At a robot's elbow this piece carries the forearm's housing and is turned by a push-pull link. From the elbow axis, with x to the rear and z up, it holds one 20 mm pin at the origin and the link's 20 mm pin at x = 140, both pressed in. The housing sits on it at z = 48 and has M6 threads at x = -40 and x = 58, each at y = ±18, and 5 mm dowels, which stand out 7 mm, at (-14, 14) and (18, -14). A cable bundle in a 20 mm bush rises at x = -39, and is tied to this piece below, at z = 10, by a push-in tie whose stem, 6 mm long, takes a 6.8 mm hole. The lever swings in a fork 52 mm wide. The link pulls or pushes with up to 4.1 kN, as little as 25° off the lever's length and 40 mm to one side. Indoors, 200 a year.

The distance between the pins sets how truly the forearm follows its drive, so both bores are made in one set-up. I mill the lever from 6061-T6 plate, 48 mm thick, which leaves 2 mm each side in the fork. The bores are 19.99 mm, for a press fit.

Each pin has metal round it out to a radius of at least 26 mm. Between them the underside arches up to z = 16, which saves weight and seats the rear screws under 32 mm of metal. In front, a 14 mm lip takes the other two screws and the 20 mm cable hole.

The weakest section runs through the rear screw holes. At 4.1 kN bending in height gives about 44 MPa, the link's sideways offset 23 and direct pull 3: some 70 MPa, against a yield near 275.

One dowel has a round hole; the other has a slot that points at the first, so small errors in spacing don't stop assembly. A blind hole in the front face takes a cable tie.

The model, in CadQuery:

```python
"""Elbow lever."""

import math
import cadquery as cq

CRANK = 140  # from pin to pin
LEAD = 0.5  # lead-in chamfer
DOWEL_SLOT = (2, 0.02)  # a dowel that only clocks a piece stands in a slot: its play along it and across it (F8)
CLEAR = {3: 3.4, 4: 4.5, 5: 5.5, 6: 6.6, 8: 9, 10: 11, 12: 13.5}
POINT = 140  # drill point
TIE_HOLE = 6.8
TIE_STEM = 6
BALL_6004 = (20, 42, 12)  # bore, outer, width
LEVER_TIE = 10
LEVER_HALF = 24
PIN_BOSS = 26
LEVER_TOP, LEVER_NOSE, LEVER_LIP, LEVER_ARCH, LEVER_FILLET = 48, -54, 34, 16, 8.5
LEVER_FRONT_SCREWS, LEVER_REAR_SCREWS = [(-40, -18), (-40, 18)], [(58, -18), (58, 18)]  # M6
LEVER_DOWELS, LEVER_SLOT_DEEP = [(-14, 14), (18, -14)], 8  # the lever has a hole for the first and a slot for the second
LEVER_CABLE = ((-39, 0), 20)
PIN_BORE = BALL_6004[0] - 0.01  # M7: the pins stand 0.02 tight
ELBOW_REAR = 65


def rounded_outline(*corners):
    """A sketch through corners (u, v, radius)."""
    points = [c[:2] for c in corners]
    outline = cq.Sketch().polygon(points + points[:1])
    for u, v, radius in corners:
        if radius:
            outline = outline.vertices(cq.selectors.NearestToPointSelector((u, v, 0))).fillet(radius).reset()
    return outline


def point_of(diameter):
    return diameter / 2 / math.tan(math.radians(POINT / 2))


def blind_shape(diameter, depth, drill, further):
    step = [(diameter / 2, -depth), (drill / 2, -depth)] if drill < diameter else []
    bottom = -depth - further
    return (
        cq.Workplane("XZ")
        .polyline([(0, 0), (diameter / 2, 0), *step, (drill / 2, bottom), (0, bottom - point_of(drill))])
        .close()
        .revolve(360, (0, 0, 0), (0, 1, 0))
    )


def reamed(diameter, depth, further=1):
    """Blind dowel hole."""
    return blind_shape(diameter, depth, diameter - 0.2, further)


def dowel_slot(diameter, centre, spot, height, depth):
    """Slot for a dowel; it points at the centre on which the piece is located."""
    along, across = DOWEL_SLOT
    width = diameter + across
    angle = math.degrees(math.atan2(spot[1] - centre[1], spot[0] - centre[0]))
    return cq.Workplane("XY", origin=(*spot, height)).slot2D(along + width, width, angle).extrude(-depth)


def lever_outline():
    r = PIN_BOSS
    return rounded_outline(
        (LEVER_NOSE, LEVER_TOP, 0),
        (LEVER_NOSE, LEVER_LIP, 4),
        (-r, LEVER_LIP, LEVER_FILLET),
        (-r, -r, r - 0.01),
        (r, -r, r - 0.01),
        (r, LEVER_ARCH, LEVER_FILLET),
        (CRANK - r - 12, LEVER_ARCH, 14),
        (CRANK - r + 4, -r, r - 4),
        (CRANK + r, -r, r),
        (CRANK + r, LEVER_TOP - 12, 30),
        (ELBOW_REAR + 10, LEVER_TOP, 0),
    )


lever = (
    cq.Workplane("XZ")
    .placeSketch(lever_outline())
    .extrude(LEVER_HALF, both=True)
    .copyWorkplane(cq.Workplane("XZ", origin=(0, -LEVER_HALF, 0)))
    .pushPoints([(0, 0), (CRANK, 0)])
    .cskHole(PIN_BORE, PIN_BORE + 2 * LEAD, 90)
    .copyWorkplane(cq.Workplane("XY", origin=(0, 0, LEVER_TOP)))
    .pushPoints(LEVER_FRONT_SCREWS + LEVER_REAR_SCREWS)
    .hole(CLEAR[6])
    .copyWorkplane(cq.Workplane("XY", origin=(0, 0, LEVER_TOP)))
    .pushPoints([LEVER_CABLE[0]])
    .hole(LEVER_CABLE[1])
)
lever = lever.cut(reamed(5, 7).translate((*LEVER_DOWELS[0], LEVER_TOP)))
lever = lever.cut(dowel_slot(5, *LEVER_DOWELS, LEVER_TOP, LEVER_SLOT_DEEP))
lever = lever.cut(
    blind_shape(TIE_HOLE, TIE_STEM, TIE_HOLE, 1)
    .rotate((0, 0, 0), (0, 1, 0), -90)
    .translate((-PIN_BOSS, 0, LEVER_TIE))
)

result = lever
```
